A servomotor drives a robot's elbow reducer through this gear, at up to 9.7 N m and 6,500 rpm in grease. Taking z from the motor's flange face, the shaft is 14 mm thick from z 5 to 25, with a 5 mm key standing 2 mm proud from z 7 to 21, and a 12 mm draw nut on its tip ends at z 47 with an M4 thread in its end; the gear must mesh with three module 1, 20° spur gears of 58 teeth, 38 mm off the axis, whose faces run from z 97 to 104, giving a ratio of about 3.2. It goes in with the motor through bores of 34 mm from z 19, 30 mm from z 39 and 24 mm from z 57 to 95, and 1,000 are needed a year.

Eighteen teeth give the 38 mm centres and a tip diameter of 20 mm, which passes the 24 mm bore with 2 mm all round. The peak force is 9.7/0.009 = 1,080 N, or 360 N on each of three meshes, and bends the teeth at about 165 MPa. Case-hardened 16MnCr5 carries that. The toothed rim is 11 mm wide and overlaps its 7 mm partners by 2 mm at each end.

Gear and sleeve are one piece, turned and hobbed. A 25 mm boss grips the shaft, and a 15 mm stem reaches through the reducer at about 16 MPa in torsion. An M4 bolt, sunk in the toothed end, pulls the floor of the bore against the draw nut.

The keyway is blind, so it is slotted into a relief groove 3 mm wide, where the tool sheds its chip. The bore is ground after hardening.

The model, in CadQuery:

```python
"""J3 input gear."""

import math
import cadquery as cq

BACKLASH = 0.06  # of the module, on each gear

# DIN 6885 A
KEY_SHAFT, KEY_WIDTH, KEY_HEIGHT, KEY_SUNK = 14, 5, 5, 3

J3_START = 5.5
J3_SUN_MODULE, J3_SUN_TEETH, J3_SUN_Z0, J3_SUN_Z1 = 1, 18, 95, 106
J3_NUT_END = 47
J3_BOLT_SEAT = 79
J3_KEYWAY_END = 23


def polar(radius, angle):
    return radius * math.cos(math.radians(angle)), radius * math.sin(math.radians(angle))


def tooth_gaps(m, z, z0, z1):
    """The ring of metal that a 20 degree hob takes from a blank; a tooth stands on +x."""
    base, root, tip = m * z / 2 * math.cos(math.radians(20)), m * (z / 2 - 1.25), m * (z / 2 + 1.1)
    middle = (base + tip) / 2

    def involute(r):
        return math.degrees(math.sqrt((r / base) ** 2 - 1) - math.acos(base / r)) if r > base else 0

    def half(r):
        return math.degrees((math.pi / 2 - BACKLASH) / z) + involute(m * z / 2) - involute(r)

    def spot(r, side, tooth):
        return polar(r, 360 * tooth / z + side * half(r))

    ring = cq.Workplane("XY", origin=(0, 0, z0)).circle(tip + m).moveTo(*spot(root, -1, 0))
    for k in range(z):
        ring = (
            ring.lineTo(*spot(base, -1, k))
            .threePointArc(spot(middle, -1, k), spot(tip, -1, k))
            .lineTo(*spot(tip, 1, k))
            .threePointArc(spot(middle, 1, k), spot(base, 1, k))
            .lineTo(*spot(root, 1, k))
        )
        if k < z - 1:
            ring = ring.lineTo(*spot(root, -1, k + 1))
    return ring.close().extrude(z1 - z0)


edge = 0.4  # lead-in chamfer
bore = KEY_SHAFT / 2
tip_r = J3_SUN_MODULE * (J3_SUN_TEETH + 2) / 2

# (radius, height)
profile = [
    (12.5 - edge, J3_START),
    (12.5, J3_START + edge),
    (12.5, 52 - edge),
    (12.5 - edge, 52),
    (7.5, 52),
    (7.5, J3_SUN_Z0),
    (tip_r - edge, J3_SUN_Z0),
    (tip_r, J3_SUN_Z0 + edge),
    (tip_r, J3_SUN_Z1 - edge),
    (tip_r - edge, J3_SUN_Z1),
    (3.75, J3_SUN_Z1),
    (3.75, J3_BOLT_SEAT),
    (2.4, J3_BOLT_SEAT),
    (2.4, J3_NUT_END),
    (bore, J3_NUT_END),
    (bore, J3_KEYWAY_END + 3 + edge),
    (bore + edge, J3_KEYWAY_END + 3),
    (9.6, J3_KEYWAY_END + 3),
    (9.6, J3_KEYWAY_END),
    (bore + edge, J3_KEYWAY_END),
    (bore, J3_KEYWAY_END - edge),
    (bore, J3_START + edge),
    (bore + edge, J3_START),
]

keyway_top = KEY_SHAFT / 2 - KEY_SUNK + KEY_HEIGHT + 0.3
keyway = cq.Workplane("XY").box(keyway_top, KEY_WIDTH, J3_KEYWAY_END + 1, centered=(False, True, False))

result = (
    cq.Workplane("XZ")
    .polyline(profile)
    .close()
    .revolve(360, (0, 0, 0), (0, 1, 0))
    .cut(tooth_gaps(J3_SUN_MODULE, J3_SUN_TEETH, J3_SUN_Z0, J3_SUN_Z1))
    .cut(keyway)
)
```
